- Joins the palm skeleton of a tendon-driven robot hand to its forearm frame.
- Datum: x = 0 is the middle, z = 0 the frame's ledge with +z to the fingers, and h = 0 the floor of the frame's pocket, rising to the palm side.
- Pocket: 66.4 mm wide, open at the frame's end, z = 15.5.
- Frame screws: two M2.5 from the palm side at x = -11.5 and 10.5, z = 7.5; two 2.9 mm tapping screws from behind at x = ±18, z = 11.
- The carpus stands on z = 22. Its flat back lies at h = 0 and has pilots for 2.9 mm tapping screws at x = -14 and 3, z = 29.5.
- Nine tendons pass at h = 17 or more, between x = -30 and 17. A tenth slants past at x = 24: 5 mm behind h = 0 at z = 16, and 2 mm behind it at z = 22.
- All ten pull the carpus toward the frame, 88 N each at most.
- A silicone skin's hem, about 75 mm wide inside, must grip it near z = 19. A 0.4 mm stay cord ties on at x = 25, z = 17.
- 10 a year.

Up to 880 N presses the carpus toward the frame, so the block stands on the ledge and works in compression. The screws only stop it from tipping. Its collar starts at z = 15.8, 0.3 mm clear of the frame's end, so that the ledge and not the collar takes the load.

The palm side is a shallow trough. Its floor lies at h = 10.5, about 6 mm under most of the nine tendons. The sides rise to h = 15 and still leave 4 mm under the outermost ones. A 2.6 mm slot, open to the back, lets the tenth tendon be laid in sideways.

The collar follows the inside of the skin, so the hem lies on it evenly. By itself it wouldn't grip: the collar is 74 mm wide and the hem about 75 mm, so nothing stretches. A larger collar would draw the hem's palm side straight across at h = 15, onto the tendons. So the hem is stuck to the collar's back and sides when the skin goes on, with a silicone adhesive rated for polyamide. It crosses the tenth tendon's slot, which must stay free of adhesive. To take the skin off, this seam is cut, and it is glued anew afterwards. A lap 5.6 mm thick rises behind the carpus and takes its two screws from the back, away from the tendons. The stay cord has a 1.4 mm hole. In a blind one, 5.5 mm deep, the cord couldn't be tied, so the hole runs at a slant through the collar and leaves its back at x = 29, z = 18, over 2 mm clear of the slot. There a stopper knot holds the cord from behind. The hole is 18 mm long, and a drill clears the powder from it.

Trough, collar and lap in one piece suit powder printing in PA12. All other holes are large enough to use as printed.

The model, in build123d:

```python
"""Wrist block. Here x is the brief's, z is the brief's plus 111.5, and y is 5 - h: the palm side faces -y."""

import math
from bisect import bisect
from functools import cache
from itertools import accumulate
from typing import NamedTuple
from build123d import *

LEAD_IN = 0.3
TIE_D = 1
TENDON_D = 0.4
STAY_FOOT, STAY_BACK = (25, -6, 128.5), (29, 11, 129.5)   # the stay cord's hole, from the trough to the collar's back
WRIST_Z, WRIST_NECK, WRIST_TOP = 111.5, 127, 133.5
WRIST_W, WRIST_FLAT, WRIST_Y, WRIST_RAMP_Y, WRIST_BACK = 66, 42, -5.5, -10, 5
WRIST_SCREWS, WRIST_SCREW_Z = (-11.5, 10.5), 119
BACK_SCREWS = (-18, 18)
BACK_SCREW_Z = 122.5
COLLAR_W, COLLAR_Y, COLLAR_STEP = 76, (-10, 12), 0.5
COLLAR_GAP = 0.3       # the collar stands clear, so that the block bears on the frame's ledge
LAP_X, LAP_T, LAP_TOP, LAP_SCREWS, LAP_SCREW_Z, LAP_SEAT = (-22, 16), 5.6, 145.5, (-14, 3), 141, 7.8
TAPPING_HOLE = 3.2
TAPPING_SEAT = 6
TAPPING_PILOT = 2.3
FLEXOR_EYE = (24, -2.5, 154)
FLEXOR_WAY = 2.6
SKIN_ROWS = [
    (128, -37.5, 39, 16.5, 13.3, 9), (133, -41, 42.5, 20, 13.5, 11), (137, -43.5, 45.5, 21.5, 13.6, 13), (144, -46.5, 47, 22, 13.6, 14),
    (153, -49, 51.2, 21.5, 13.2, 17), (163, -51.5, 55.5, 19.5, 12.4, 18), (172, -54, 58.5, 16.5, 11.6, 18), (181, -54.6, 54, 14.5, 11, 18),
    (191, -55, 46, 13.2, 10.6, 15), (196.5, -55.4, 41.5, 12.8, 10.5, 12), (201, -55.4, 34, 12.6, 10.5, 9), (215, -55.4, 33.8, 12, 10.4, 7.5),
    (233, -55.4, 33.8, 10, 10, 7),
]
SKIN_WALL, WEB = 2.4, 0.7   # of Shore 00-50; the web on the thumb's side has that share of the wall
MOUND_X, MOUND_ROOM = (-2, 14), (0.2, 0.75)   # the mounds are padded: left and right of these x only such a share of their height is hollow, most where the saddle swings
MOUNDS = [(23, 169, 32, 36, 25, 14), (46, 165, 19, 32, 15, 8), (-31, 166, 23, 46, -18, 7)]
HEM_Z = 130                           # where the hem lies on the wrist block's collar
SERVO_W = 20
SERVO_H = 23
SERVO_OFFSET = 7.5
SERVO_FACE = -7
HORN_H = 3
ROW_PITCH, ROW_1, COLUMN = 20.2, 95.6, 17.1
FRAME_FLOOR = 3
BACK_SERVO_Z = 102.5
BRACKET_FLOOR = 2
LANES = {"Spool": 2.8, "Low spool": 5.7, "Mid spool": 8, "High spool": 9.5}   # height over the horn at which a tendon leaves its drum
DRUM_D = 16


class Drive(NamedTuple):
    row: int
    column: int      # -1 on the little finger's side
    way: int         # +1: the case lies on the thumb's side of its spool
    clock: float     # the spool's angle with the hand open
    spool: str       # its kind, which sets the tendon's lane
    liner_x: float


DRIVES = {
    "thumb O": Drive(0, 0, 1, 25, "High spool", 0),
    "little F": Drive(1, -1, 1, 22, "Mid spool", -28), "middle F": Drive(1, 1, 1, 45, "Mid spool", -0.8),
    "ring F": Drive(2, -1, -1, -5, "Low spool", -15), "index F": Drive(2, 1, -1, 48, "Low spool", 11.6),
    "little L": Drive(3, -1, 1, 45, "Low spool", -25), "middle L": Drive(3, 1, 1, 42, "Low spool", 2.4),
    "ring L": Drive(4, -1, -1, 15, "Spool", -12), "index L": Drive(4, 1, -1, 2, "Spool", 15),
}
SERVO_BACK = SERVO_FACE + SERVO_H
FRAME_BACK = SERVO_BACK + FRAME_FLOOR
CUT, LOW = Mode.SUBTRACT, (Align.CENTER, Align.CENTER, Align.MIN)
HERE = Location()


def sin(a):
    return math.sin(math.radians(a))


def cos(a):
    return math.cos(math.radians(a))


def point(frame, x=0, y=0, z=0):
    return (frame * Pos(x, y, z)).position


TO_PALM = Rot(90, 0, 0)


def spool_of(name):
    return DRIVES[name].spool if name in DRIVES else "Spool"


def servo_frame(name):
    """On the output axis in the case's face: z out of the face, x along the case."""
    if name not in DRIVES:
        return Location(Plane((FLEXOR_EYE[0] - HORN_H - LANES[spool_of(name)], FRAME_BACK + BRACKET_FLOOR + SERVO_W / 2, BACK_SERVO_Z), x_dir=(0, 0, 1), z_dir=(1, 0, 0)))
    d = DRIVES[name]
    return Pos(d.column * COLUMN - d.way * SERVO_OFFSET, SERVO_FACE, ROW_1 - d.row * ROW_PITCH) * TO_PALM * Rot(0, 0, 90 - 90 * d.way)


def drum_frame(name):
    """On the horn's face: y toward the hand. The tendon leaves on the -x side."""
    return servo_frame(name) * Pos(0, 0, HORN_H) * Rot(0, 0, 90 * DRIVES[name].way - 90 if name in DRIVES else -90)


def flexor_frame():
    """At the carpus's eye for the thumb's flexor; z runs along the tendon, which comes straight from its drum."""
    reach = Vector(FLEXOR_EYE) - point(drum_frame("thumb F"), z=LANES[spool_of("thumb F")])
    return Pos(*FLEXOR_EYE) * Rot(math.degrees(math.atan2(-reach.Y, reach.Z) - math.asin((DRUM_D + TENDON_D) / 2 / reach.length)), 0, 0)


def block(x, y, z, mode=Mode.ADD, at=HERE):
    """A box between limits."""
    with Locations(at * Pos(sum(x) / 2, sum(y) / 2, sum(z) / 2)):
        Box(abs(x[1] - x[0]), abs(y[1] - y[0]), abs(z[1] - z[0]), mode=mode)


def rod(a, b, d, mode=CUT, at=HERE):
    """A bore, or a round boss, from a to b."""
    a, b = point(at, *a), point(at, *b)
    with Locations(Plane(a, z_dir=b - a)):
        Cylinder(d / 2, (b - a).length, align=LOW, mode=mode)


def section(z, width, y0, y1, corner, at=HERE):
    with BuildSketch() as s:
        RectangleRounded(width, y1 - y0, corner)
    return at * Pos(0, (y0 + y1) / 2, z) * s.sketch


def flexor_slot():
    """The way of the thumb's flexor, open to the back."""
    block((-FLEXOR_WAY / 2, FLEXOR_WAY / 2), (-FLEXOR_WAY / 2, 20), (-60, 0), CUT, flexor_frame())


@cache
def make_wrist_block():
    w, flat, collar = WRIST_W / 2, WRIST_FLAT / 2, WRIST_NECK + COLLAR_GAP
    with BuildSketch() as trough:
        with BuildLine():
            TangentArc((flat, WRIST_Y), (w - 1, WRIST_RAMP_Y), tangent=(1, 0))
            Polyline((w - 1, WRIST_RAMP_Y), (w - 1, -20), (1 - w, -20), (1 - w, WRIST_RAMP_Y))
            TangentArc((-flat, WRIST_Y), (1 - w, WRIST_RAMP_Y), tangent=(-1, 0))
            Line((-flat, WRIST_Y), (flat, WRIST_Y))
        make_face()
    with BuildPart() as p:
        block((-w, w), (WRIST_RAMP_Y, WRIST_BACK), (WRIST_Z, collar))
        chamfer(p.faces().sort_by(Axis.Y)[-1].edges().filter_by(Axis.Z), 2 * LEAD_IN)
        with BuildPart():   # the collar, which has the outline of the skin's inside at the hem; the hem is glued to its back and sides
            extrude(section(collar, COLLAR_W, *COLLAR_Y, 3), amount=WRIST_TOP - collar)
            extrude(Face(skin_section(HEM_Z, SKIN_WALL)).moved(Pos(0, 0, collar - HEM_Z)), amount=WRIST_TOP - collar, dir=(0, 0, 1), mode=Mode.INTERSECT)
        extrude(Pos(0, 0, WRIST_Z) * trough.sketch, amount=collar - WRIST_Z, dir=(0, 0, 1), mode=CUT)
        extrude(Pos(0, -COLLAR_STEP, collar) * trough.sketch, amount=WRIST_TOP - collar, dir=(0, 0, 1), mode=CUT)
        block(LAP_X, (WRIST_BACK, WRIST_BACK + LAP_T), (WRIST_TOP, LAP_TOP))
        for x in WRIST_SCREWS:
            rod((x, -20, WRIST_SCREW_Z), (x, 20, WRIST_SCREW_Z), 2.9)
        for x in BACK_SCREWS:
            rod((x, WRIST_BACK, BACK_SCREW_Z), (x, WRIST_Y + 1.5, BACK_SCREW_Z), TAPPING_PILOT)
        stay = Vector(STAY_BACK) - Vector(STAY_FOOT)   # it slants past the flexor's slot; a stopper knot holds the cord from behind
        rod(Vector(STAY_FOOT) - stay * 0.1, Vector(STAY_BACK) + stay * 0.1, TIE_D + 0.4)
        flexor_slot()
        for x in LAP_SCREWS:
            rod((x, 0, LAP_SCREW_Z), (x, 20, LAP_SCREW_Z), TAPPING_HOLE)
            rod((x, LAP_SEAT, LAP_SCREW_Z), (x, 20, LAP_SCREW_Z), TAPPING_SEAT)
    return p.part


def skin_row(z):
    """The row at z, on curves through the given rows that never overshoot them."""
    k = min(max(bisect([r[0] for r in SKIN_ROWS], z) - 1, 0), len(SKIN_ROWS) - 2)
    rate = lambda i: [(v - u) / (SKIN_ROWS[i + 1][0] - SKIN_ROWS[i][0]) for u, v in zip(SKIN_ROWS[i], SKIN_ROWS[i + 1])]
    slope = lambda i: [2 * p * q / (p + q) if p * q > 0 else 0 for p, q in zip(rate(max(i - 1, 0)), rate(min(i, len(SKIN_ROWS) - 2)))]
    h = SKIN_ROWS[k + 1][0] - SKIN_ROWS[k][0]
    t = (z - SKIN_ROWS[k][0]) / h
    return [(1 + 2 * t) * (1 - t) ** 2 * a + t * (1 - t) ** 2 * h * p + t * t * (3 - 2 * t) * b + t * t * (t - 1) * h * q
            for a, b, p, q in zip(SKIN_ROWS[k], SKIN_ROWS[k + 1], slope(k), slope(k + 1))]


def mounds(x, z):
    rise = 0
    for x0, z0, a, b, lean, height in MOUNDS:
        u, v = (x - x0) * cos(lean) - (z - z0) * sin(lean), (x - x0) * sin(lean) + (z - z0) * cos(lean)
        rise += height * max(0, 1 - (u / a) ** 2 - (v / b) ** 2) ** 1.5
    return rise


def ease(x, x0, x1):
    t = min(max((x - x0) / (x1 - x0), 0), 1)
    return t * t * (3 - 2 * t)


def seam_y(x):
    """The skin's widest line, which comes forward with the thumb."""
    return -1 - 15 * ease(x, 22, 56)


def skin_section(z, wall):
    _, left, right, palm, back, edge = skin_row(z)
    steep = [math.hypot(1, (a - b) / 4) for a, b in zip(skin_row(z + 2), skin_row(z - 2))]
    left, right, edge = left + wall * steep[1], right - WEB * wall * steep[2], edge - wall
    halves = []
    for side in (-1, 1):
        fine = []
        for k in range(201):
            x = (left + right) / 2 + side * (right - left) / 2 * cos(0.9 * k)
            full = (1 - max(0, 1 - min(x - left, right - x) / edge) ** 2.4) ** (1 / 2.4) if 0 < k < 200 else 0
            hollow = MOUND_ROOM[0] + (MOUND_ROOM[1] - MOUND_ROOM[0]) * ease(x, *MOUND_X) if wall else 1
            face = wall * steep[3] - palm - hollow * mounds(x, z) if side < 0 else back - wall
            fine.append(Vector(x, seam_y(x) + (face - seam_y(x)) * full, z))
        run = [0, *accumulate((b - a).length for a, b in zip(fine, fine[1:]))]
        for k in range(24):
            i = bisect(run, s := run[-1] * k / 24) - 1
            halves.append(fine[i] + (fine[i + 1] - fine[i]) * ((s - run[i]) / (run[i + 1] - run[i])))
    return Wire([Edge.make_spline(halves[36:] + halves[:36], periodic=True, parameters=list(range(49)))])


result = make_wrist_block()
```
